- Rear one of three feet under a quadcopter of 1.15 kg with its load.
- Datum: the body's underside is z = 0, x = 0 lies 10 mm ahead of its socket's rear wall, and x runs aft.
- The body has a socket 10.3 mm long, 12.3 mm wide and 15 mm deep. An M3 screw comes through its rear wall at z = 6 and reaches 5.5 mm into the socket. The underside round it runs from 1.5 mm ahead of the datum to 16.5 mm behind it.
- The floor is at z = -33.
- The two front feet stand 122 mm ahead of the datum and the centre of mass 78 mm ahead, or about 90 mm with the load. A longer stance is welcome; nothing limits the leg behind.
- A battery that is drawn out downwards ends 4 mm ahead of the datum.
- A hard landing puts 250 N upwards on the foot. The leg should give a little, not snap.
- -20 to +40 °C, 200 a year.

A leg that gives under 250 N wants a tough plastic and a long, curved blade. I print it solid in PETG, lying on its side, so that the layers follow the blade and bending does not part them.

The blade sweeps back to a sole 29 to 35 mm behind the datum. That lengthens the stance and keeps clear of the battery. It is 12 mm wide and tapers from 11 mm at the root to about 5 mm above the sole, so the stress stays fairly even. It is highest where the blade is 6.7 mm thick: 250 N × 13.6 mm / (12 × 6.7² / 6) = 38 MPa, close to the limit of printed PETG.

A collar bears on the body's underside and takes the upward push. Above it, a tenon of 10 x 12 x 12 mm stands in the socket. Its brass insert sits in the rear face, so the screw draws the tenon tight against the socket's rear wall. A 4 mm fillet eases the root behind.

The part in CadQuery (millimetres):

```python
"""Tail leg. The top of its collar lies on z = 0, and the front of its tenon on x = 0."""

import cadquery as cq

INSERT_D = 4
LONG_INSERT = 6
MOUTH = 0.3  # lead-in of the holes for inserts
SHELL_Z = 33
LEG_R, LEG_EDGE = 1.5, 0.5
TAIL_LEG_W = 12
TAIL_LEG_BLEND = 4
TENON_L, TENON_H, TAIL_LEG_COLLAR, TAIL_SCREW_Z = 10, 12, (-1.2, 16.5, 2), 6  # its tenon stands in the body's socket
TAIL_BLADE = dict(front=[(0, -TAIL_LEG_COLLAR[2]), (6, -18), (22, -SHELL_Z + 3)], sole=(29, 35), rear=[(33, -SHELL_Z + 4.5), (15.5, -16.5), (TENON_L + 1, -TAIL_LEG_COLLAR[2])])


def blade(lines, height, front, sole, rear):
    """The lines of a leg's swept blade, from its front edge round the sole to its rear edge."""
    return (
        lines.threePointArc(front[1], front[2])
        .lineTo(sole[0], -height)
        .lineTo(sole[1], -height)
        .lineTo(*rear[0])
        .threePointArc(rear[1], rear[2])
    )


(ahead, behind, thick), front, rear = TAIL_LEG_COLLAR, TAIL_BLADE["front"][0], TAIL_BLADE["rear"][-1]
side = cq.Workplane("XZ").polyline(
    [rear, (behind, -thick), (behind, 0), (TENON_L, 0), (TENON_L, TENON_H), (0, TENON_H), (0, 0), (ahead, 0), (ahead, -thick / 2), front]
)
leg = blade(side, SHELL_Z, **TAIL_BLADE).close().extrude(TAIL_LEG_W / 2, both=True)
leg = leg.edges("|Y").edges(cq.selectors.NearestToPointSelector((rear[0], 0, rear[1]))).fillet(TAIL_LEG_BLEND)
leg = leg.edges("|Y").edges("<Z").fillet(LEG_R)
leg = leg.edges("|Y").edges(">Z").chamfer(1)
leg = leg.faces("|Y").edges().chamfer(LEG_EDGE)
leg = leg.copyWorkplane(cq.Workplane("YZ", origin=(TENON_L, 0, TAIL_SCREW_Z))).cskHole(
    INSERT_D, INSERT_D + 2 * MOUTH, 90, depth=LONG_INSERT + 0.6
)

result = leg
```
